Please design the contact strip that a mobile robot shows to its charging dock. There are two on each robot, one above the other with their centre lines 22 mm apart, so 4,000 a year.

A sprung dock contact, 4 mm wide, lands on each strip and rubs along it at every docking. It may arrive 40 mm to either side of the strip's middle and 4 mm above or below its centre line, and it must never touch both strips. It brings 8 A at 29.4 V.

Both strips share a flat plastic carrier of 103 × 49 mm, whose recesses will follow your outline. The carrier and the cover behind it are 6 mm thick together and have 4.5 mm holes on the strip's centre line, 36 mm either side of its middle. The lead is connected behind the cover. Damp, disinfectant-laden air reaches the strips.

The contact's errors set the outline. Sideways it needs 40 + 2 = 42 mm from the middle, and I give 48. Up and down it needs 4 + 2 = 6 mm, and I give 7. The strip is therefore 96 × 14 mm with 2 mm corners, and 8 mm stays open between the two, twice the contact's width.

Brass conducts well and can be laser cut from 1.5 mm sheet. At the holes, 10 × 1.5 = 15 mm² carries 8 A, about 0.5 A/mm², so it stays cool. Bare brass would tarnish in this air, so it gets 5 microns of nickel.

Two 4 mm holes, 72 mm apart, take studs pressed in from the front until they are flush. The face then has no screw heads for a sliding contact to catch on.

The part in build123d (millimetres):

```python
"""Charging strip."""

import math
from build123d import *

STRIP = (96, 14, 1.5)
STUD_X = 36
LOW = (Align.CENTER, Align.CENTER, Align.MIN)
CUT = Mode.SUBTRACT


def tan(degrees):
    return math.tan(math.radians(degrees))


def pins(spots, d, start, end, draft=0, mode=Mode.ADD, on=Plane.XY):
    """A round boss or hole at each spot, d across at start and narrowing by the draft angle toward end."""
    length, way = abs(end - start), on.z_dir * math.copysign(1, end - start)
    with Locations(*[Plane(on.from_local_coords((x, y, start)), on.x_dir, way) for x, y in spots]):
        if draft:
            Cone(d / 2, d / 2 - length * tan(draft), length, align=LOW, mode=mode)
        else:
            Cylinder(d / 2, length, align=LOW, mode=mode)


def holes(*groups):
    """Round holes in the open sketch: (diameter, places) for each size."""
    for d, spots in groups:
        with Locations(*spots):
            Circle(d / 2, mode=CUT)


def strip_blank():
    with BuildSketch() as blank:
        RectangleRounded(STRIP[0], STRIP[1], 2)
        holes((4, [(-STUD_X, 0), (STUD_X, 0)]))
    return blank.sketch


blank = strip_blank()
t = STRIP[2]
taps = []

with BuildPart() as plate:
    extrude(blank, t)
    for d, spots in taps:
        pins(spots, d, 0, t, mode=CUT)

result = plate.part
```
